A six-legged climbing robot clamps the first servo of each leg between two plates. This is the upper one. Positions are from its centre, seen from the robot's front: x to the right and y to the back.

- Six servos stand under it, at (±74, 0) and (±74, ±74), the latter pointing out at 45°. Each end face is 44 mm long radially and 33.5 mm wide, with two M2.5 threads 11 mm either side of its radial centre line.
- A camera mast on top and a computer below share four M3 holes at x ±34, y -3 and 34.
- Instruments of 1 kg bolt on with M3 at x ±22, y -74 and -34.
- A 14.3 mm post below, at (-51, -51), takes an M4 screw. It ties both plates for a fall line that can jerk with 800 N.
- A leg pushes or pulls its servo's screws radially with up to 190 N.
- Keep it light. Two a year.

All the interfaces lie in one plane, so a flat plate does the job: 3.04 mm 6061-T6, laser cut with every hole in the same pass, then deburred.

The loads enter at six places, and the metal follows them. An outer square frame with 11 mm bars passes over the middle servos, an inner one with 10 mm bars carries the mast's screws, and 10 mm diagonals run from the inner frame out to the corner servos. A corner leg's 190 N along a diagonal gives 190 / (10 × 3.04) = 6 MPa. A middle leg bends its outer bar instead: 95 N at each screw, 26 mm from the end of a 74 mm window, gives at most 95 × 26 / (3.04 × 11² / 6) = 40 MPa, a sixth of the 240 MPa at which 6061-T6 yields. So the rest can be open windows, with 4 mm corners.

The corner pads match the servos' 44 by 33.5 mm ends, and each has a slot and a 6 mm hole. The instruments' holes fall on the two front bars. Behind one front corner the lattice is filled out round the post, so that its M4 screw bears on solid plate. Screw holes are plain clearance: 2.9 mm for the servos, 3.4 mm for M3 and 4.5 mm for the post.

The part in FreeCAD (millimetres):

```python
"""Top plate."""

from math import sqrt
import FreeCAD as App
import Part
from FreeCAD import Vector

FRAME = 74  # the first servos stand on a square of this half side
HEADINGS = (-45, 0, 45, 135, 180, 225)  # the legs, anticlockwise from the front right
CLEAR = {2: 2.4, 2.2: 2.5, 2.5: 2.9, 3: 3.4, 4: 4.5, 8: 9}
LARGE_W = 33.5
LARGE_D = 44
LARGE_END_HOLE = 11
BODY_T, OUTER_BAR_W, INNER_FRAME, INNER_BAR_W, WINDOW_R = 3.04, 11, 34, 10, 4
SOCKET_WINDOW, SOCKET_HOLE_R, SOCKET_HOLE_D = (22, 11), 83, 6
ANCHOR_HEADING, ANCHOR_R = 225, 72  # the fall line's eye hangs under a front corner, where a post ties both plates together beside the first servo
POST_THREAD = 4
POST_PAD_W = 15
PAYLOAD_HOLES = (44, FRAME - INNER_FRAME)  # M3, in the two front bars
HUB_Y = (INNER_FRAME + FRAME) / 2
MAST_Y = 15.5
MAST_HOLES = (2 * INNER_FRAME, 37)
SIDES = (-1, 1)
CORNERS = (45, 135, 225, 315)
UP = Vector(0, 0, 1)


def polar(r, heading, side=0):
    return App.Rotation(UP, heading).multVec(Vector(r, side, 0))


def grid_of(dx, dy, y=0):
    return [Vector(i * dx / 2, y + j * dy / 2, 0) for i in SIDES for j in SIDES]


def holes(spots, d):
    return [Part.makeCylinder(d / 2, BODY_T, spot) for spot in spots]


def turned(shape, headings):
    return [shape.rotated(Vector(0, 0, 0), UP, heading) for heading in headings]


def block(length, width, x=0):
    return Part.makeBox(length, width, BODY_T, Vector(x - length / 2, -width / 2, 0))


def rounded(shape, r):
    """Round all upright edges."""
    return shape.makeFillet(r, [e for e in shape.Edges if e.BoundBox.ZLength > BODY_T / 2])


def slot(length, width, x):
    r = width / 2
    a, b = x - length / 2 + r, x + length / 2 - r
    wire = Part.Wire([
        Part.LineSegment(Vector(a, -r, 0), Vector(b, -r, 0)).toShape(),
        Part.Arc(Vector(b, -r, 0), Vector(b + r, 0, 0), Vector(b, r, 0)).toShape(),
        Part.LineSegment(Vector(b, r, 0), Vector(a, r, 0)).toShape(),
        Part.Arc(Vector(a, r, 0), Vector(a - r, 0, 0), Vector(a, -r, 0)).toShape(),
    ])
    return Part.Face(wire).extrude(Vector(0, 0, BODY_T))


MAST_SPOTS = grid_of(*MAST_HOLES, y=MAST_Y)
ANCHOR = polar(ANCHOR_R, ANCHOR_HEADING)
SOCKETS = [(FRAME * (sqrt(2) if heading % 90 else 1), heading) for heading in HEADINGS]


def lattice(pad_w):
    """Two square frames, tied by diagonals that end in the four corner sockets. One corner is filled out for the anchor post."""
    corner, pad = FRAME * sqrt(2), FRAME - ANCHOR_R / sqrt(2) + pad_w / 2
    outer, inner = FRAME - OUTER_BAR_W / 2, INNER_FRAME + INNER_BAR_W / 2
    spoke = INNER_BAR_W / sqrt(2)
    knee = (corner - LARGE_D / 2 - 8) / sqrt(2)

    points = [(inner, inner - spoke), (knee + spoke / 2, knee - spoke / 2), (outer, 2 * knee - outer), (outer, outer - 2 * knee), (knee + spoke / 2, spoke / 2 - knee), (inner, spoke - inner)]
    outline = Part.makePolygon([Vector(x, y, 0) for x, y in points + points[:1]])
    window = Part.Face(outline).extrude(Vector(0, 0, BODY_T))
    anchor_pad = Part.makeBox(pad, pad, BODY_T, Vector(-FRAME, -FRAME, 0))
    windows = [rounded(w.cut(anchor_pad), WINDOW_R) for w in turned(window, (0, 90, 180, 270))]

    side = 2 * FRAME + OUTER_BAR_W
    plate = block(side, side).multiFuse(turned(block(LARGE_D, LARGE_W, corner), CORNERS)).removeSplitter()
    plate = rounded(plate, 3)

    side = 2 * INNER_FRAME - INNER_BAR_W
    plate = plate.cut([rounded(block(side, side), WINDOW_R)] + windows)
    plate = plate.cut(turned(slot(*SOCKET_WINDOW, corner + 1), CORNERS))
    return plate.cut(holes([polar(SOCKET_HOLE_R, heading) for heading in CORNERS], SOCKET_HOLE_D))


screw_spots = MAST_SPOTS + grid_of(*PAYLOAD_HOLES, y=-HUB_Y)
anchor_thread = POST_THREAD
pad_w = POST_PAD_W

plate = lattice(pad_w)
plate = plate.cut(holes([ANCHOR], CLEAR[anchor_thread]))
plate = plate.cut(holes([polar(r, heading, s * LARGE_END_HOLE) for r, heading in SOCKETS for s in SIDES], CLEAR[2.5]))
plate = plate.cut(holes(screw_spots, CLEAR[3]))

result = plate
Part.show(result)
```
